Screws fly through a polyurethane hose, 8 mm outside and 6.2 mm inside, from the feeder to the robot's nose. At both ends the hose butts against a steel tube of 8 mm outside and 6 mm inside diameter. The feeder's tube stands out by only 10 mm. The joint must hold hose and tube in line, end to end, so that no screw catches.

At the nose the joint also carries a ring sensor, through which the hose passes. The sensor sits flat on the joint's hose end and is held by two M3 x 25 screws that pass through its 20 mm body, 14 mm from the hose's axis and 7.8 mm apart. Use the same part at the feeder, without the sensor.

Air at 2 bar tries to part the joint with about 10 N, and the hose tugs as the head moves. The hose is changed when worn, with a hex key. Two per robot, 400 a year.

Alignment comes from one straight hole for both pieces, so this is a single slit block rather than two clips. I mill it from 6061-T6, drill it from both ends and slit it last.

It is 20 mm long: 10 mm for the tube, bored 8.0 mm, and 10 mm for the hose, bored 7.8 mm. The softer hose is thus squeezed by 0.2 mm. The screws add little to that, as the jaws stop on the steel tube, so the squeeze itself must hold the hose. With a modulus of some 40 MPa, the hose's 0.9 mm wall presses on the bore with 40 x 0.2/7.1 x 0.9/3.9 = 0.26 MPa. Slit and chamfer leave 23 x 9.4 = 216 mm² of bore, and at a friction of 0.3 that holds 17 N. Creep may halve it, but the air also presses the hose outward and adds about 10 N. That makes some 18 N against the air's 10 N, and leaves 8 N for the tugs. The squeeze also closes the hose's bore from 6.2 mm to about 5.94 mm, so that its step to the tube's 6 mm is only 0.03 mm and no screw catches there. Lead-in chamfers help both pieces enter.

The slit is 1.5 mm wide and runs out through one side. Two M3 screws cross it 8 mm from the axis, one over the tube and one over the hose.

That same side reaches 18 mm from the axis, which gives room for the sensor's two threads, one on each side of the slit. The opposite side is rounded close round the hole.

The model, in CadQuery:

```python
"""Hose clamp."""

import math
import cadquery as cq

PITCH = {3: 0.5, 4: 0.7, 5: 0.8, 6: 1, 8: 1.25}
CLEARANCE = {3: 3.4, 4: 4.5, 5: 5.5, 6: 6.6, 8: 9}

TUBE_D = 8
RING_SENSOR_T = 20
HOSE_CLAMP_X, HOSE_CLAMP_HALF, HOSE_CLAMP_L, HOSE_CLAMP_SLIT, HOSE_SQUEEZE = (-7, 18), 7, 20, 1.5, 0.2  # the feed hose is 8 x 6.2 polyurethane
SCREW_D = 3
RING_SENSOR_SCREW_L = 25
RING_SENSOR_SCREWS = [(14, -3.9), (14, 3.9)]  # x, y
HOSE_CLAMP_SCREWS = [(8, HOSE_CLAMP_L / 2 - 5), (8, HOSE_CLAMP_L / 2 + 5)]  # x, z

body = (
    cq.Workplane("XY", origin=(HOSE_CLAMP_X[0], 0, 0))
    .box(HOSE_CLAMP_X[1] - HOSE_CLAMP_X[0], 2 * HOSE_CLAMP_HALF, HOSE_CLAMP_L, centered=(False, True, False))
    .edges("|Z and <X").fillet(6)
    .edges("|Z and >X").fillet(1)
)

# steel tube and feed hose meet in its middle
tube_r = TUBE_D / 2
hose_r = (TUBE_D - HOSE_SQUEEZE) / 2
bore = (
    cq.Workplane("XZ")
    .polyline([
        (0, 0),
        (tube_r + 0.3, 0),
        (tube_r, 0.3),
        (tube_r, HOSE_CLAMP_L / 2),
        (hose_r, HOSE_CLAMP_L / 2),
        (hose_r, HOSE_CLAMP_L - 0.6),
        (hose_r + 0.6, HOSE_CLAMP_L),
        (0, HOSE_CLAMP_L),
    ])
    .close()
    .revolve(360, (0, 0, 0), (0, 1, 0))
)

# clamp screws: clearance holes in the front half, tapped holes in the back half
clearance_holes = (
    cq.Workplane("XZ").pushPoints(HOSE_CLAMP_SCREWS)
    .circle(CLEARANCE[SCREW_D] / 2).extrude(HOSE_CLAMP_HALF)
)
tapped_holes = (
    cq.Workplane("XZ").pushPoints(HOSE_CLAMP_SCREWS)
    .circle(SCREW_D / 2).extrude(-HOSE_CLAMP_HALF)
)

# ring sensor screws: blind tapped holes with room for the tap
pitch = PITCH[SCREW_D]
depth = math.ceil(2 * (RING_SENSOR_SCREW_L - RING_SENSOR_T + 1.6 * pitch)) / 2
top = cq.Workplane("XY", origin=(0, 0, HOSE_CLAMP_L))
threads = top.pushPoints(RING_SENSOR_SCREWS).circle(SCREW_D / 2).extrude(-depth)
tap_drills = top.pushPoints(RING_SENSOR_SCREWS).circle((SCREW_D - pitch) / 2).extrude(-depth - 2 * pitch)

slit = cq.Workplane("XY").box(HOSE_CLAMP_X[1], HOSE_CLAMP_SLIT, HOSE_CLAMP_L, centered=(False, True, False))

result = (
    body.cut(bore)
    .cut(clearance_holes)
    .cut(tapped_holes)
    .cut(threads)
    .cut(tap_drills)
    .cut(slit)
)
```
